The belly of our robotic mower has an opening of 22.3 x 97.2 mm through which the owner changes the battery with a screwdriver. I need the cover for it, 20,000 a year.

Take the middle of the opening, on the flat belly, as datum. Four 3.5 mm screws enter the belly at (±10, ±60) mm; their heads are 6.6 mm across. The 0.29 kg battery ends 3 mm above the belly's face and must not rattle. Hose water and wet grass must stay out.

The belly is 56 mm above the ground, and nothing may hang lower than 44 mm. When the mower rides onto a root, the whole 66 N can rest on the middle of the cover.

The cover must stay flat between screws 120 mm apart, or the seal opens. I mould it in PA6-GF30, stiff and tough enough for roots, as a plate of 41 x 134 x 3.5 mm.

Four lengthwise ribs bring the depth to 10 mm, which ends at 46 mm above the ground. They make the plate roughly nine times as stiff. With 66 N at mid-span the moment is 66 x 120 / 4 = 1,980 N mm, and the rib tips see about 10 MPa. The ribs stand at ±4.5 and ±15.5 mm, so the screw heads sit between them.

A groove 2.05 mm deep runs round the opening, inside the screws. A 3 mm foam ring in it is squeezed by nearly a third when the plate meets the belly. The inner face is otherwise flat, so a foam pad can be stuck on to hold the battery. The mould parts at that face and needs no slides.

The model, in FreeCAD:

```python
"""Battery hatch."""

import math
import FreeCAD as App
import Part
from FreeCAD import Vector

ROOT = 0.8
BIG_CLEAR = 4.1
DOWN = Vector(0, 0, -1)
FLOOR_Z = 56
KEEL_Z = 46
PACK_X = 41
HATCH, HATCH_T, HATCH_FIXINGS = (41, 134), 3.5, [(31, 60), (51, 60)]
HATCH_RIBS = (-15.5, -4.5, 4.5, 15.5)
HATCH_SEAL = (34, 110)
HATCH_SEAL_W = 3
HATCH_GROOVE = 2.05


def tan(degrees):
    return math.tan(math.radians(degrees))


def both(points, across=1):
    """The points, and their mirror images on the other side of the mower."""
    return list(points) + [tuple(-v if k == across else v for k, v in enumerate(p)) for p in reversed(points) if p[across]]


def outline(size, z, radius=0, inset=0, x=0):
    """A rectangle centred on x, with round corners, moved inward by inset."""
    w, h = size[0] / 2 - inset, size[1] / 2 - inset
    if not radius:
        return Part.makePolygon([Vector(x + i * w, j * h, z) for i, j in ((-1, -1), (1, -1), (1, 1), (-1, 1), (-1, -1))])
    r = radius - inset
    marks = []
    for i, j, start in ((-1, -1, 180), (1, -1, 270), (1, 1, 0), (-1, 1, 90)):
        centre = Vector(x + i * (w - r), j * (h - r), z)
        angles = [math.radians(start + turn) for turn in (0, 45, 90)]
        marks.append([centre + Vector(r * math.cos(a), r * math.sin(a), 0) for a in angles])
    edges = []
    for mark, following in zip(marks, marks[1:] + marks[:1]):
        edges.append(Part.Arc(*mark).toShape())
        edges.append(Part.LineSegment(mark[2], following[0]).toShape())
    return Part.Wire(edges)


def prism(size, start, end, radius=0, inset=0, draft=0, x=0):
    """An outline drawn at start and extruded to end, narrowing by the draft on the way."""
    ends = ((start, inset), (end, inset + abs(end - start) * tan(draft)))
    return Part.makeLoft([outline(size, at, radius, by, x) for at, by in ends], True, True)


hatch = prism(HATCH, 0, -HATCH_T, 5, draft=3)
ribs = [prism((2.4, HATCH[1] - 6), 0.5 - HATCH_T, KEEL_Z - FLOOR_Z, draft=1, x=x) for x in HATCH_RIBS]
hatch = hatch.multiFuse(ribs)

# Round the feet of the ribs
feet = []
for e in hatch.Edges:
    c = e.CenterOfMass
    if abs(c.z + HATCH_T) < 0.01 and abs(c.x) < 18 and abs(c.y) < 65:
        feet.append(e)
hatch = hatch.makeFillet(ROOT, feet)

# Groove for the seal, with a rounded floor
groove = prism(HATCH_SEAL, -HATCH_GROOVE, 1, 6, -0.4, -2)
groove = groove.cut(prism(HATCH_SEAL, -HATCH_GROOVE - 1, 2, 6, HATCH_SEAL_W + 0.4, 2))
hatch = hatch.cut(groove)
hatch = hatch.makeFillet(0.4, [e for e in hatch.Edges if abs(e.CenterOfMass.z + HATCH_GROOVE) < 0.01])

# Screw holes
holes = [Part.makeCylinder(BIG_CLEAR / 2, 6, Vector(x - PACK_X, y, 1), DOWN) for x, y in both(HATCH_FIXINGS)]
hatch = hatch.cut(holes)

result = hatch
Part.show(result)
```
